This plate is the main deck of a small camera quadcopter: it clamps four arm roots from above and carries the electronics. From the aircraft's centre (x sideways, y aft, mm), M2 screws from below meet it as follows: arm bolts at (±20, -48.5) and (±18.5, 29), four board screws on a 20 mm square centred on (0, -34), and six posts standing on it at (±10, -50), (±10, -13.2) and (±9, 27). The arm bolts and board screws must find their thread in this plate. A video transmitter sits above on M1.6 screws, on a 25.5 mm square centred on (0, 5.25). It gives off 8 W, and the speed controller above the front square as much in bursts; both need air from below. Rotor lift levers an arm up against the plate with about 36 N at the outer bolt. The build is 400 a year, and every gram counts.

Everything here is a hole pattern in one plane, so the plate is routed from 1.5 mm 7075-T6 sheet, which is thick enough for press nuts with 1.3 mm shanks. Eight holes of 3.2 mm take their 3.3 mm shanks, at the arm bolts and the board screws. The nuts' flanges lie on top, so the 36 N from an arm presses the plate against them and does not pull them out. Posts get 2.2 mm clearance holes and the transmitter 1.8 mm.

Two windows bring air up: 13 x 21 mm under the speed controller and 17 x 25 mm under the transmitter. The first, with its rounded corners, leaves 2.4 mm of metal beside the nut holes; the thinnest wall there is 1.8 mm, from the rear pair to the plate's outer edge. The outline saves mass by following the holes. It is 26.8 mm wide along the waist and swells into lobes of 3 mm radius at the transmitter's screws and 3.8 mm at the arm bolts, where 2.2 mm remains round each nut hole.

The part in build123d (millimetres):

```python
"""Middle plate."""

from math import acos, atan2, cos, hypot, sin
from build123d import *

CUT = Mode.SUBTRACT
SIDES = (1, -1)
M2_CLEAR = 2.2
M1_6_CLEAR = 1.8
PRESS_HOLE = 3.2
PLATE_T = 1.5
BODY_HALF = 13.4
FRONT_BOLT, REAR_BOLT, EAR_R = (20, -48.5), (18.5, 29), 3.8
FRONT_POST = (10, -50)
MID_POST = (10, -13.2)
REAR_POST = (9, 27)
VTX_WINDOW = (17, 25)
STACK_WINDOW = (13, 21)
SHIM_R = 3.3
STACK_Y = -34
STACK_PITCH = 20
STACK_HOLES = [(s * STACK_PITCH / 2, STACK_Y + e * STACK_PITCH / 2) for s in SIDES for e in SIDES]
VTX_Y = 5.25
VTX_PITCH = 25.5
VTX_HOLES = [(s * VTX_PITCH / 2, VTX_Y + e * VTX_PITCH / 2) for s in SIDES for e in SIDES]


def both(*places):
    """Places on the left side, and their twins on the right."""
    return [(s * p[0], *p[1:]) for p in places for s in SIDES]


def whole(half):
    """A closed outline from its left half, front to rear."""
    return half + [(-x, y, r) for x, y, r in half[::-1] if x]


def contour(circles):
    """The face inside a band laid anticlockwise round circles (x, y, r); a negative radius is a hollow."""
    spans = []
    for (x0, y0, r0), (x1, y1, r1) in zip(circles, circles[1:] + circles[:1]):
        a = atan2(y1 - y0, x1 - x0) - acos((r0 - r1) / hypot(x1 - x0, y1 - y0))
        spans.append((Vector(x0 + r0 * cos(a), y0 + r0 * sin(a)), Vector(x1 + r1 * cos(a), y1 + r1 * sin(a))))
    edges = []
    for (a, b), (c, _) in zip(spans, spans[1:] + spans[:1]):
        edges += [Edge.make_line(a, b), Edge.make_tangent_arc(b, b - a, c)]
    return Face(Wire(edges))


def flank(lobe_r, lobe_run, neck):
    """The scalloped side, from the front bolt to the tail."""
    hollow, (front, rear) = BODY_HALF + 4, (VTX_Y - VTX_PITCH / 2, VTX_Y + VTX_PITCH / 2)
    return [(*FRONT_BOLT, EAR_R), (hollow, -39.5, -4), (hollow, front - lobe_run, -4), (VTX_PITCH / 2, front, lobe_r),
            (hollow, front + lobe_run, -4), (hollow, rear - lobe_run, -4), (VTX_PITCH / 2, rear, lobe_r), neck,
            (*REAR_BOLT, EAR_R), (11, 30.2, 3)]


THROUGH_BOLTS = both(FRONT_POST, MID_POST, REAR_POST)
NUT_PLACES = both(FRONT_BOLT, REAR_BOLT) + STACK_HOLES


def windows():
    """Air passes through the plate to the speed controller and the video transmitter."""
    with BuildSketch() as air:
        for y, size in ((STACK_Y, STACK_WINDOW), (VTX_Y, VTX_WINDOW)):
            with Locations((0, y)):
                RectangleRounded(*size, 3)
    return air.sketch


with BuildPart() as plate:
    with BuildSketch():
        add(contour(whole([(*FRONT_POST, SHIM_R), *flank(3, 5.6, (16.8, 22.9, -2.3))])))
        with Locations(*THROUGH_BOLTS):
            Circle(M2_CLEAR / 2, mode=CUT)
        with Locations(*VTX_HOLES):
            Circle(M1_6_CLEAR / 2, mode=CUT)
        with Locations(*NUT_PLACES):
            Circle(PRESS_HOLE / 2, mode=CUT)
        add(windows(), mode=CUT)
    extrude(amount=PLATE_T)

result = plate.part
```
